The front of a three-jaw gripper has an open chamber in the middle, where a cam moves. It needs a cover that keeps dropped parts and fingertips out and sits no higher than the front face.

Radii are from the gripper's axis. The cover lies in a round recess 22.8 mm across and 1 mm deep. Three M2 threads lie on an 18 mm circle at 60, 180 and 300°, for countersunk screws with 3.5 mm heads. Jaws at 0, 120 and 240° pass up through the cover's plane. They are 6.42 mm wide, their inner ends are at radius 6.4 when closed, and they move outward from there. Below the recess floor, the jaws' inner noses come within 0.4 mm and the cam within 0.5 mm.

The cover carries no working load. Work is dry and indoors, and 3,000 are needed each year.

With no load to carry, the recess sets the thickness: 1 mm sheet, flush with the front. Stainless 304 needs no paint or plating. The outline is laser cut, which needs no tool, and the holes are then drilled and countersunk in a jig.

The disc is 22.5 mm across, 0.15 mm clear of the recess all round. Three notches, 7 mm wide, run outward from radius 5.5. They give each jaw 0.29 mm at the sides and 0.9 mm at its inner end when closed. The underside is flat, so nothing reaches toward the noses and the cam.

The screw holes are 2.4 mm with 3.7 mm countersinks, so the 3.5 mm heads sink just below the surface. Corners are rounded to 0.3 mm. When the jaws open, the notches uncover a gap behind them, so this is a guard and not a seal.

The model, in FreeCAD:

```python
"""Centre plate."""

import math
import FreeCAD as App
import Part
from FreeCAD import Vector

JAWS = 3
JAW_ANGLES = [k * 360 / JAWS for k in range(JAWS)]
BETWEEN_JAWS = [a + 180 / JAWS for a in JAW_ANGLES]
SCREW_PCD = 18
PLATE_D, PLATE_T = 22.5, 1
NOTCH_R, NOTCH_W, PLATE_CORNER = 5.5, 7, 0.3
PLATE_HOLE_D, PLATE_SINK_D = 2.4, 3.7


def polar(radius, angle, z=0):
    return Vector(radius * math.cos(math.radians(angle)), radius * math.sin(math.radians(angle)), z)


plate = Part.makeCylinder(PLATE_D / 2, PLATE_T)
notch = Part.makeBox(PLATE_D, NOTCH_W, PLATE_T, Vector(NOTCH_R, -NOTCH_W / 2, 0))
for a in JAW_ANGLES:
    plate = plate.cut(notch.rotated(Vector(0, 0, 0), Vector(0, 0, 1), a))

upright = [e for e in plate.Edges if e.BoundBox.ZLength > PLATE_T / 2]
plate = plate.makeFillet(PLATE_CORNER, upright)

for a in BETWEEN_JAWS:
    hole = Part.makeCylinder(PLATE_HOLE_D / 2, PLATE_T, polar(SCREW_PCD / 2, a))
    # 90 degree countersink: as deep as its radius
    sink = Part.makeCone(PLATE_SINK_D / 2, 0, PLATE_SINK_D / 2,
                         polar(SCREW_PCD / 2, a, PLATE_T), Vector(0, 0, -1))
    plate = plate.cut(hole).cut(sink)

result = plate
Part.show(result)
```
